Each wing has six tubes between its spars that keep them apart, and every tube end needs a piece that lets a screw hold it. That makes 2,400 a year.

The tube is aluminium, 38 mm outside with a 1.2 mm wall, cut square, and its length can be adjusted to suit your part. One M8 screw comes through the spar on the tube's axis. Measured from the face your part bears on, it reaches between 16 and 24 mm in. At most ends that face is a flat steel plate, 36 x 26 mm, which goes on past both ends of its 36 mm in a bend of 45 degrees toward the tube, 3 mm in inside radius; at the wing tip it is the round spar itself.

The tube is squeezed by up to 3 kN when the wing's 10.8 kN of lift leans 15 degrees forward. The joint is closed in under cloth, so nothing may work loose or turn while the screw is tightened.

The squeeze should go straight into the tube's wall, and the screw needs a deep thread on the axis. A flanged plug does both. I turn it from 6061-T6 bar, tap it M8, part it off and face it; a round part at 2,400 a year suits a bar lathe.

The flange is 38 mm across, flush with the tube, and 3 mm thick. It covers the whole wall, which sees 3,000 / 139 = 22 MPa on average. The spigot is 35.5 mm in a 35.6 mm bore. The 0.05 mm all round is for glue, which keeps the plug from turning with the screw. It is 25 mm long, with a 1 mm chamfer to start it.

The rim of the flange's outer face has a 1.5 mm chamfer, so that it sits flat on the steel plate. A plain rim would reach 1 mm past the flat at each end, where the bend has already risen 0.17 mm, and would rest on the two bends. The chamfer leaves a face 35 mm across on the 36 mm flat. From there the squeeze steps out to the wall through flange that is still 2.7 mm thick at the tube's bore: 3,000 / (π x 35.6 x 2.7) = 10 MPa in shear, which is little for 6061-T6.

The thread runs right through, 28 mm in all. The longest screw, at 24 mm, can't bottom, and the shortest still has 16 mm, twice its diameter. Thread lock on the screw keeps it from working loose.

The model, in FreeCAD:

```python
"""Tube end plug. z = 0 is the end of the tube, with the spigot below it; the face that bears on the plate or spar is at z = 3."""

import FreeCAD as App
import Part
from FreeCAD import Vector

CROSS_TUBE, CROSS_PLUG = ("tube", 38, 1.2), (3, 25)


def turned(corners):
    """The round piece with that half section (radius, z)."""
    points = [Vector(radius, 0, z) for radius, z in corners]
    profile = Part.Face(Part.makePolygon(points + points[:1]))
    return profile.revolve(Vector(0, 0, 0), Vector(0, 0, 1), 360)


def make_tube_end_plug():
    (flange_t, length), r = CROSS_PLUG, CROSS_TUBE[1] / 2
    spigot = r - CROSS_TUBE[2] - 0.05
    # the outer rim is chamfered to clear the bends of the steel plate
    return turned([
        (4, -length),
        (spigot - 1, -length),
        (spigot, 1 - length),
        (spigot, 0),
        (r, 0),
        (r, flange_t - 1.5),
        (r - 1.5, flange_t),
        (4, flange_t),
    ])


result = make_tube_end_plug()
Part.show(result)
```
